Design the lever that turns the left spindle of a car's wiper drive. The spindle has a knurled seat of 12.08 mm below an 18 mm shoulder, and a soft tail to be peened over. From the spindle axis and that shoulder, the centre of a 13 mm ball must lie 91.9 mm out and 10.4 mm below. The ball's stud points down, has a shank for a 7 mm hole, and holds the ball's centre 10 mm from the face it is riveted to; the joint accepts a stud that leans by 5°. With snow on the blade the rod pulls or pushes the ball with 1,500 N, at 40° to the lever and 2° off square to the spindle. Road salt gets at it, and 200,000 are made a year.

A flat plate under the shoulder would hold the ball too low: its own thickness plus 10 mm of stud. I bend the plate up by 5°, 38 mm from the spindle, which lifts the ball's centre to 10.4 mm below the shoulder.

The plate is S355, 5 mm thick and 23 mm wide. Beside the shoulder the rod's cross pull gives 964 N × 83 mm = 80 N·m, over 5 × 23² / 6 = 441 mm³: 181 MPa. Thrust along the lever, and bending because the ball hangs below the plate and the rod pulls 2° off square, bring the total to about 330 MPa, against a yield of 355. By the same sum 4 mm plate would yield. The margin is thin, so samples must be load tested.

A progressive die blanks, pierces and bends it before zinc plating. The 12 mm hole presses onto the knurl, and both holes stay clear of the bend.

The model, in FreeCAD:

```python
"""Left lever. The spindle's axis is z; z = 0 is the plate's underside, so the shoulder rests at z = 5."""

import math
import FreeCAD as App
import Part
from FreeCAD import Vector

seat_d = 12
plate_t, plate_r, plate_w, k_factor = 5, 5, 23, 0.38  # thickness, inside bend radius, width, place of the neutral line
left_r = 91
bend_x, bend_angle = 38, 5
rivet_d = 7

angle = math.radians(bend_angle)
sin, cos = math.sin(angle), math.cos(angle)
allowance = angle * (plate_r + k_factor * plate_t)

half = plate_w / 2
end_x = left_r + half
bend_end = bend_x + allowance


def beyond(x, z, y=0):
    """Where a point (x, z) past the bend of the flat blank lies once it is bent."""
    along = x - bend_x - allowance
    radius = plate_t + plate_r - z
    return Vector(
        bend_x + radius * sin + along * cos,
        y,
        plate_t + plate_r - radius * cos + along * sin,
    )


def bend_middle(z):
    """The point halfway round the bend, at height z of the flat blank."""
    radius = plate_t + plate_r - z
    return Vector(
        bend_x + radius * math.sin(angle / 2),
        -half,
        plate_t + plate_r - radius * math.cos(angle / 2),
    )


# side profile, across the full width
p1 = Vector(-half, -half, 0)
p2 = Vector(bend_x, -half, 0)
p3 = beyond(bend_end, 0, -half)
p4 = beyond(end_x, 0, -half)
p5 = beyond(end_x, plate_t, -half)
p6 = beyond(bend_end, plate_t, -half)
p7 = Vector(bend_x, -half, plate_t)
p8 = Vector(-half, -half, plate_t)
profile = Part.Wire([
    Part.LineSegment(p1, p2).toShape(),
    Part.Arc(p2, bend_middle(0), p3).toShape(),
    Part.LineSegment(p3, p4).toShape(),
    Part.LineSegment(p4, p5).toShape(),
    Part.LineSegment(p5, p6).toShape(),
    Part.Arc(p6, bend_middle(plate_t), p7).toShape(),
    Part.LineSegment(p7, p8).toShape(),
    Part.LineSegment(p8, p1).toShape(),
])
result = Part.Face(profile).extrude(Vector(0, plate_w, 0))

# rounded corners at both ends
corners = [e for e in result.Edges if abs(e.Length - plate_t) < 1e-4]  # only the corner edges are as long as the plate is thick
result = result.makeFillet(8, corners)

# seat hole, and rivet hole square to the bent end
rivet_axis = Vector(-sin, 0, cos)
seat_hole = Part.makeCylinder(seat_d / 2, 3 * plate_t, Vector(0, 0, -plate_t))
rivet_hole = Part.makeCylinder(rivet_d / 2, 3 * plate_t, beyond(left_r, -plate_t), rivet_axis)
result = result.cut(seat_hole).cut(rivet_hole)

Part.show(result)
```
